- Job: keeps a lift-off water tank upright against the back wall of a hot water dispenser, and guides it as it is lowered.
- Datum: the wall's rear face, the centreline, and the lower of two 3.3 mm wall holes. The other hole is 35 above it. Screws (2.9 × 9.5) come through the 2.5 mm wall from inside.
- The tank has a dovetail groove, open at the bottom and closed 53 above the datum. At 12.8 off the wall it is 28.9 wide at height +50 and 35.7 wide at -15. Its flanks close by 30° toward the wall. Its floor is at least 13.2 off the wall.
- The tank's front face stands about 7 off the wall.
- Load: a full tank weighs 46 N. If the machine hangs tilted back by 45°, it pulls away from the wall with about 33 N.
- Wet hands, drips, daily use.
- 50,000 a year.

The groove asks for a dovetail that widens away from the wall. As a solid block it would be thick and would sink, so I make it a shallow cup in moulded ABS, with its floor on the wall and its open side toward the tank. The core forms the hollow and the cavity the flared flanks, without slides.

The walls are 2 mm thick. The guide is 65 high and 12.8 deep, 33.3 wide at the bottom and 26.5 at the top, which leaves 0.45 a side in the groove. Because it narrows upward, the groove's wide lower end finds it easily, and a short lift frees the tank. The corners have 10 mm radii, and the last 1.3 mm of the flanks runs straight, so the rim does not end in a sharp 60° edge.

Two bosses with 2.3 pilots, 9 deep, take the screws. The 33 N pull is about 17 N on each.

CAD program (FreeCAD, mm):

```python
"""Tank guide. The wall's rear face is at y = 72, with the tank toward +y; the lower wall hole is at z = 165, the centreline at x = 0."""

from math import cos, radians, tan

import FreeCAD as App
import Part
from FreeCAD import Vector

WALL, THIN, DRAFT = 2.5, 2, 0.6
WALL_Y = 69.5
BACK_Y = WALL_Y + WALL
PILOT = 2.3
BOSS = 6.6
HOLE_DEEP = 9
GUIDE_Z = (150, 215)
GUIDE_Y = 84.8
GUIDE_W = 28
GUIDE_TAPER = 3
GUIDE_FLANK = 30
GUIDE_SCREWS = (165, 200)


def peg(d, start, end, angle=DRAFT):
    """A round boss, or the pin that forms a hole: d across at start, narrowing toward end."""
    way = end - start
    less = way.Length * tan(radians(angle))
    return Part.makeCone(d / 2, d / 2 - less, way.Length, start, way)


def guide_width(y, z):
    """Half the width of the guide's dovetail. It narrows upward, so the tank is free after a short lift."""
    return GUIDE_W / 2 + (GUIDE_Z[1] - z) * tan(radians(GUIDE_TAPER)) + (y - GUIDE_Y) * tan(radians(GUIDE_FLANK))


def guide_body(inset=0):
    land, gap = GUIDE_Y - 1.3, 1.15 * inset
    corner = 10
    low, top = GUIDE_Z[0] + corner, GUIDE_Z[1] - corner
    side = corner / cos(radians(GUIDE_TAPER))
    # The corner centres are shared by every section; only the radius around them changes.
    points = [
        Vector(s * (guide_width(land, z) - side), land, z)
        for s, z in ((1, low), (1, top), (-1, top), (-1, low), (1, low))
    ]
    core = Part.Face(Part.makePolygon(points))
    depth = land - BACK_Y - inset
    radius = corner - gap
    outline = core.makeOffset2D(radius)
    floor = core.makeOffset2D(radius - depth * tan(radians(GUIDE_FLANK)))
    floor.translate(Vector(0, -depth, 0))
    flank = Part.makeLoft([floor.Wires[0], outline.Wires[0]], True, True)
    rim = Part.Face(outline.Wires[0]).extrude(Vector(0, GUIDE_Y - land, 0))
    return flank.fuse(rim)


guide = guide_body().cut(guide_body(THIN))
for z in GUIDE_SCREWS:
    guide = guide.fuse(peg(BOSS, Vector(0, BACK_Y + THIN, z), Vector(0, BACK_Y + HOLE_DEEP + 1.5, z)))
    guide = guide.cut(peg(PILOT, Vector(0, BACK_Y, z), Vector(0, BACK_Y + HOLE_DEEP, z), 0.5))

result = guide.removeSplitter()
Part.show(result)
```
